Something has to hold up the felt bag of a pool robot's filter, so that it doesn't sag onto the intakes when the pump stops. The bag stands on a tray. From the tray's underside, the felt's inner face is at 115.2 mm and the sockets for the support's feet run from 2.5 to 20 mm. The sockets are 262 mm apart and will be bored to suit, up to 5 mm. The support passes between two folds of cloth with 14 mm clear between them, and it must not snag the felt. Ribs in the lid hold it down through the cloth, 12 mm in from each foot. An owner may also lift the wet filter by its two supports, about 20 N in all, so count on 10 N at the middle of each. They live in chlorinated water, and we need 40,000 a year.

A plain hoop of round wire does this with two bends and no joints. Between the folds there is room for far more than 4 mm, so strength decides: 10 N in the middle of 262 mm is 655 N mm, and on 4 mm wire that gives 104 MPa. Taken as simply supported, the span sags by 1.5 mm. Stainless 316 carries that and suits pool water.

The wire's top stands 112.6 mm above its feet, which leaves 0.1 mm under the felt once the feet rest on the socket floors. The legs then sit 17.5 mm deep, enough to stand upright without a fastener; in a lift the felt just above keeps them in.

The bends have 8 mm radius on the wire's centreline. They are gentle on the cloth and leave the top straight where the lid's ribs press, so the push goes down the legs into the tray.

CAD program (CadQuery, mm):

```python
"""Hoop. z = 0 is at its feet, 2.5 mm above the tray's underside; FLOOR_Z, INSIDE_Z, HOOP_Z and BAG_TOP are heights above the pool's floor."""

import cadquery as cq

WALL = 2.8  # the robot's floor, which the tray lies on
THIN = 2.5  # the tray's thickness under the sockets
FLOOR_Z = 12
INSIDE_Z = FLOOR_Z + WALL
HOOP_Y = 131
HOOP_D = 4
HOOP_R = 8
BAG_T = 1
BAG_TOP = 131
HOOP_Z = INSIDE_Z + THIN
HOOP_H = BAG_TOP - BAG_T - HOOP_Z - HOOP_D / 2 - 0.1

way = (
    cq.Workplane("YZ")
    .moveTo(-HOOP_Y, 0)
    .lineTo(-HOOP_Y, HOOP_H - HOOP_R)
    .tangentArcPoint((HOOP_R, HOOP_R))
    .lineTo(HOOP_Y - HOOP_R, HOOP_H)
    .tangentArcPoint((HOOP_R, -HOOP_R))
    .lineTo(HOOP_Y, 0)
)

result = cq.Workplane("XY").center(0, -HOOP_Y).circle(HOOP_D / 2).sweep(way)
```
